A rotor guard on a drone has thin tube hoops that keep the propeller off a wall. This post holds the hoops' left end. 200 a year.

The datum is a point 300 mm from the rotor's axis, at the height of the guard's struts. From the rotor, it lies 56 degrees to the left of the arm's outward direction.

- Strut: 8 mm tube, level, arriving from inboard at 47.5 degrees to the arm's direction. It ends 3.7 mm short of the datum.
- Two hoops: 3 mm tubes, curved about the rotor's axis at a radius of 305.5 mm, 46 and 81 mm below the datum. They are laid on from outside.
- Chord: 4 mm tube, 90 mm below, running square to the arm toward the guard's other end. It is pushed in endways and ends 6.3 mm past the post's axis.

The blade tips sweep a radius of 266.5 mm, about 54 mm below the datum; stay 20 mm clear. A brush against the wall puts 20 N on a hoop. Outdoors, wet, -20 to 50 °C.

Four tubes meet here at different angles, so I print the post in PA12: each socket simply points where its tube comes from. All seats are 0.4 mm over the tube, for adhesive.

The body is a taper, 12 mm across at the top and 8 mm at the foot, because the bending grows toward the strut. With 20 N on the lower hoop, the section just under the strut's socket takes 20 x 74.5 mm = 1.5 N m, about 10 MPa.

The strut enters a 13 mm boss with a socket 17 mm deep. The hoops lie in notches that open outward, so that they can be laid in after the posts are fixed, and a push from the wall presses them home. The chord passes through a closed eye, 8.4 mm outside.

At the blades' height the post is about 10 mm thick, which leaves some 29 mm to the tips. Edges at both ends are rounded by 2 mm.

The model, in CadQuery:

```python
"""Guard left post."""

from math import atan2, cos, degrees, radians, sin
import cadquery as cq

SEAT_PLAY = 0.4  # on the diameter of bonded seats in nylon
GUARD_R = 300
GUARD_SPREAD = 56
STRUT_D = 8
ROD_D = 4
ARC_D = 3
NODE_D = 13
NODE_DEPTH = 20
STRUT_START = (-38, 24)
STRUT_STOP = 3
POST_D = 8
POST_TOP_D = 12
POST_L = 95
CHORD_DROP = 90
ARC_DROPS = (46, 81)
ARC_R = GUARD_R + POST_D / 2 + ARC_D / 2
POST_X, POST_Y = GUARD_R * cos(radians(GUARD_SPREAD)), GUARD_R * sin(radians(GUARD_SPREAD))
STRUT_ANGLE = degrees(atan2(POST_Y - STRUT_START[1], POST_X - STRUT_START[0]))


def place(body, angle, drop=0):
    """Turn about the post's axis, then lower along it."""
    return body.rotate((0, 0, 0), (0, 0, 1), angle).translate((0, 0, -drop))


# Tapered post
cone = cq.Solid.makeCone(
    POST_D / 2, POST_TOP_D / 2, POST_L + NODE_D / 2 + 2, pnt=cq.Vector(0, 0, -POST_L)
)
piece = cq.Workplane(obj=cone).edges("%CIRCLE").fillet(2)

# Strut node and its blind seat
strut_end = cq.Workplane("YZ", origin=(-NODE_DEPTH, 0, 0))
node = strut_end.circle(NODE_D / 2).extrude(NODE_DEPTH + POST_TOP_D / 2 + 0.5)
strut_seat = strut_end.circle((STRUT_D + SEAT_PLAY) / 2).extrude(NODE_DEPTH - STRUT_STOP)
piece = piece.union(place(node, STRUT_ANGLE)).cut(place(strut_seat, STRUT_ANGLE))

# Lugs with open seats for the arcs
seat_x = ARC_R - GUARD_R
lug = cq.Workplane("XY").box(
    POST_D / 2 + ARC_D + 0.5, POST_D + 2, ARC_D + 3.6, centered=(False, True, True)
)
arc_seat = (
    cq.Workplane("XZ", origin=(seat_x, 0, 0))
    .circle((ARC_D + SEAT_PLAY) / 2)
    .extrude(POST_D, both=True)
)
arc_mouth = cq.Workplane("XY", origin=(seat_x, 0, 0)).box(
    POST_D - seat_x, 2 * POST_D, ARC_D + SEAT_PLAY, centered=(False, True, True)
)
for drop in ARC_DROPS:
    piece = (
        piece.union(place(lug, GUARD_SPREAD, drop))
        .cut(place(arc_seat, GUARD_SPREAD, drop))
        .cut(place(arc_mouth, GUARD_SPREAD, drop))
    )

# Chord rod boss and its through seat
chord_boss = (
    cq.Workplane("XZ", origin=(0, NODE_D / 2, -CHORD_DROP))
    .circle((ROD_D + 4.4) / 2)
    .extrude(NODE_D / 2 + NODE_D)
)
chord_seat = (
    cq.Workplane("XZ", origin=(0, 0, -CHORD_DROP))
    .circle((ROD_D + SEAT_PLAY) / 2)
    .extrude(NODE_D, both=True)
)
result = piece.union(chord_boss).cut(chord_seat)
```
